- Hangs a foam float ring under the arm of a 2.9 kg drone that lands on it.
- Datum: the bolt at the foot, M3, through the leg's thickness.
- Foot: two strap lugs hold it from both faces, in a slot made for 2 mm. The strap's top lies 7.6 below the bolt; the ring's centre is 41 below.
- Head: bears on a flat block 26 wide, from 75 to 90 above the bolt, by two screws of 2.9 mm, 16 apart and 81 up.
- Landing in a round invert of 1 m bore, with a friction of 0.5: up to 74 N upward, and 16 N square to the leg's face at the ring's centre.
- It stands 40 mm outside a propeller's disc, in spray and dirty water.
- 200 a year, eight on each drone.

The strap's slot fixes the thickness at 2 mm, so strength against the sideways load has to come from material and width. The leg is laser-cut 7075-T6, tumbled and anodised. It tapers from 26 mm at the block to 16 mm at the foot, as the bending moment does.

The plate is left whole. Its worst section is the full 26 × 2 mm at the block's lower edge, with a modulus of 17.3 mm³. The ring's centre moves about 12 mm under both loads, and 16 × 116 + 74 × 12 = 2,740 N mm gives about 160 MPa, against a yield of about 500.

Three windows with a 4 mm rail on each side would save 4.4 g a leg, 35 g a drone, but would leave it too weak. At the top of the upper one, about 112 mm above the ring's centre, the 16 N alone gives 1,790 N mm on two rails of 4 × 2 mm, whose section modulus is 5.3 mm³. That is 336 MPa, and would hold. But the 16 N also bends such a leg about 18 mm at the ring's centre, where the 74 N then adds 74 × 18 = 1,330 N mm. Together they give 3,120 N mm and about 585 MPa, 17% over yield, and more as the leg bends further. What the soft foam ring does to steady the foot is not counted in either sum.

Radii of 2 mm ease the corners. The foot ends 6 mm below its bolt, which keeps it 1.6 mm clear of the strap.

The part in CadQuery (millimetres):

```python
"""Leg. Tapered plate, left whole for strength; y runs up from the foot."""

import cadquery as cq

PLATE_T = 2
M3_CLEAR = 3.4
LEG_TOP, LEG_FOOT, LEG_TOP_W, LEG_FOOT_W = 164, 68, 26, 16
LEG_SCREW_Z, LEG_SCREWS, FOOT_BOLT_Z = 155, 16, 74
BLOCK_LOW = 149
SIDES = (1, -1)


def leg_half_width(z):
    return (LEG_FOOT_W + (LEG_TOP_W - LEG_FOOT_W) * min((z - LEG_FOOT) / (BLOCK_LOW - LEG_FOOT), 1)) / 2


LEG_HOLES = [(side * LEG_SCREWS / 2, LEG_SCREW_Z - LEG_FOOT) for side in SIDES] + [(0, FOOT_BOLT_Z - LEG_FOOT)]

levels = (LEG_FOOT, BLOCK_LOW, LEG_TOP)
outline = [(leg_half_width(z), z - LEG_FOOT) for z in levels] + [(-leg_half_width(z), z - LEG_FOOT) for z in levels[::-1]]

leg = (
    cq.Workplane("XY")
    .polyline(outline)
    .close()
    .extrude(PLATE_T)
    .edges("|Z")
    .fillet(2)
)
holes = cq.Workplane("XY").pushPoints(LEG_HOLES).circle(M3_CLEAR / 2).extrude(PLATE_T)

result = leg.cut(holes)
```
